A drone's motor pod is clamped on the end of a 22 mm arm tube, and this is the upper half of that clamp. With the motor's upright axis as zero and x outward along the tube, the lower half meets it level with the tube's axis in two bands, 11 mm long and 38 mm wide, centred at x = −54.5 and −30.5; M3 cap screws with 5.5 mm heads come from above at those two stations, 13.7 mm to each side. The pod's lid begins at x = −25. Thrust of 30 N at the motor's axis loads the nearer band with about 68 N and the farther one with 38 N the other way. It works outdoors, and 400 a year are required.

The load is small. What matters is an even grip on a thin tube, so I mill the cap from 6061 with a true 22 mm saddle and anodise it.

It follows the lower half's two bands. Between them only an 18 mm wide bridge remains over the tube's crown, so both bands come as one piece and stay in line.

The underside starts 0.8 mm above the tube's axis. That gap makes the bolts squeeze the tube before the two halves can meet. The top lies at 14 mm, which leaves 3 mm of metal over the tube.

Bolt holes are 3.4 mm and leave 1 mm to the saddle. The long edges are bevelled from 16.5 mm outward, just beyond the screw heads' 16.45 mm, so the heads keep a full flat seat. Outline, saddle and holes share one set-up; a second faces the top and cuts the bevels.

CAD program (OpenSCAD, mm):

```openscad
// Clamp cap.

$fn = 96;

M3_CLEAR = 3.4;
TUBE_D = 22;
CUTTER_R = 2.1;
CORNER_R = 0.8;
BAND_X = [-54.5, -30.5];
BAND_L = 11;
BAND_W = 38;
BAND_H = 14;
BAND_WAIST = 18;
BAND_SCREW_Y = 13.7;
CAP_BEVEL = 2.5;
CAP_BEVEL_ANGLE = 30;
CAP_SPLIT = 0.8;
eps = 0.1;

BAND_AT = [for (x = BAND_X, s = [1, -1]) [x, s * BAND_SCREW_Y]];

// The tube clamp's two bands and the waist between them, seen from above.
module band_outline() {
    offset(r = CORNER_R) offset(delta = -CORNER_R)
        offset(r = -CUTTER_R) offset(delta = CUTTER_R)
            union() {
                for (x = BAND_X)
                    translate([x, 0])
                        square([BAND_L, BAND_W], center = true);
                translate([(BAND_X[0] + BAND_X[1]) / 2, 0])
                    square([BAND_X[1] - BAND_X[0], BAND_WAIST], center = true);
            }
}

// Cuts the sloping bevel off the top edge on the +y side.
module bevel_cutter() {
    drop = CAP_BEVEL / tan(CAP_BEVEL_ANGLE);
    translate([2 * BAND_X[0], 0, 0])
        rotate([90, 0, 90])
            linear_extrude(-2 * BAND_X[0])
                polygon([
                    [BAND_W / 2 - 2 * CAP_BEVEL, BAND_H + drop],
                    [BAND_W / 2 + CAP_BEVEL, BAND_H - 2 * drop],
                    [BAND_W / 2 + CAP_BEVEL, BAND_H + drop]
                ]);
}

module cap() {
    difference() {
        translate([0, 0, CAP_SPLIT])
            linear_extrude(BAND_H - CAP_SPLIT)
                band_outline();

        bevel_cutter();
        mirror([0, 1, 0]) bevel_cutter();

        rotate([0, 90, 0])
            cylinder(h = 150, d = TUBE_D, center = true);

        for (p = BAND_AT)
            translate([p[0], p[1], CAP_SPLIT - eps])
                cylinder(h = BAND_H - CAP_SPLIT + 2 * eps, d = M3_CLEAR);
    }
}

cap();
```
